An electrician reads through this part whether a contactor is on, and it must stop a finger from pushing the moving indicator behind it. It goes on from the front over a cover that is bowed across its width to a 170 mm radius, with the crest 4.6 mm ahead of a ledge at each side; from those ledges and the middle of the cover's 18 x 5.4 mm window, the indicator stands 2.7 mm forward when off and sinks 5 mm when on, and an 18 mm wide label starts 5.8 mm below the middle. The side seats are 42.6 mm apart and run from 13.3 mm below to 2.7 mm above the middle, each with a groove that starts at the ledge, 0.5 mm deep and 1.5 mm high, whose front shoulder is missing from 9 to 12 mm below; the width may not pass 45 mm, and 300,000 a year are needed for indoor cabinets.

Seeing in and keeping fingers out calls for a clear, tough plastic, and the cabinet asks for one that resists flame: PC V0, injection-moulded in a polished mould.

The front is 1.2 mm thick and follows the cover's 170 mm bow. It therefore lies on the cover, which takes a finger's push, and the indicator stays about 1.8 mm behind it. At 15.8 mm high, it covers the window, but for a slit of about 0.1 mm at the top, and most of the label with one piece.

Two short legs, about 1.15 mm thick, bring the width to the full 45 mm. Each carries two beads, 3.5 mm long, that reach 0.4 mm behind the groove's shoulder. They are ramped at the back, so the shield is simply pressed on. The upper bead holds along its whole length. The lower one lies mostly where the shoulder is missing and holds on only 0.5 mm. The beads are undercut, so two end slides form them.

The part in CadQuery (millimetres):

```python
"""Shield, as it sits on the cover: X across, Y up, Z to the front.

X and Y start from the middle of the cover's window; the cover's side ledges are at Z = 79.9.
"""

import cadquery as cq

DRAFT = 0.5
FIT = 0.1
WIDTH, HEIGHT, OVER_EARS = 45, 70.5, 77
SIDE = WIDTH / 2
COVER_Z = 84.5
CROWN_R = 170
SHIELD_Y, SHIELD_Z, SHIELD_T = (-13.2, 2.6), 80, 1.2
SHIELD_X = SIDE - SHIELD_T
BEADS = [(-12.5, -9), (-1.6, 1.9)]


def span(size, middle=0):
    return size if isinstance(size, tuple) else (middle - size / 2, middle + size / 2)


def pad(x, y, z, draft=DRAFT):
    """A rectangular boss that narrows towards the front."""
    (x0, x1), (y0, y1), (z0, z1) = span(x), span(y), span(z)
    return (
        cq.Workplane("XY", origin=((x0 + x1) / 2, (y0 + y1) / 2, z0))
        .rect(x1 - x0, y1 - y0)
        .extrude(z1 - z0, taper=draft)
    )


def rib(reach, points):
    """A section of (x, z) points, run along Y and mirrored to both sides."""
    start, stop = span(reach)
    return (
        cq.Workplane("XZ", origin=(0, stop, 0))
        .polyline(points)
        .close()
        .extrude(stop - start)
        .mirror("YZ", union=True)
    )


def bow(z):
    """The cylinder of the bowed front whose crest is at z."""
    return (
        cq.Workplane("XZ", origin=(0, 0, z - CROWN_R))
        .circle(CROWN_R)
        .extrude(OVER_EARS / 2, both=True)
    )


root, crest, catch = SHIELD_X + FIT, SHIELD_X - 0.4, SHIELD_Z + SHIELD_T
room = pad(2 * SHIELD_X + FIT, HEIGHT, (SHIELD_Z, COVER_Z + 1)).intersect(bow(COVER_Z))
shield = (
    pad(WIDTH, SHIELD_Y, (SHIELD_Z, COVER_Z + 2))
    .intersect(bow(COVER_Z + SHIELD_T))
    .faces(">Z")
    .edges("|Y")
    .fillet(0.8)
    .cut(room)
)
for y in BEADS:
    shield = shield.union(
        rib(y, [(root, SHIELD_Z), (root, catch), (crest, catch), (crest, catch - 0.5)])
    )

result = shield
```
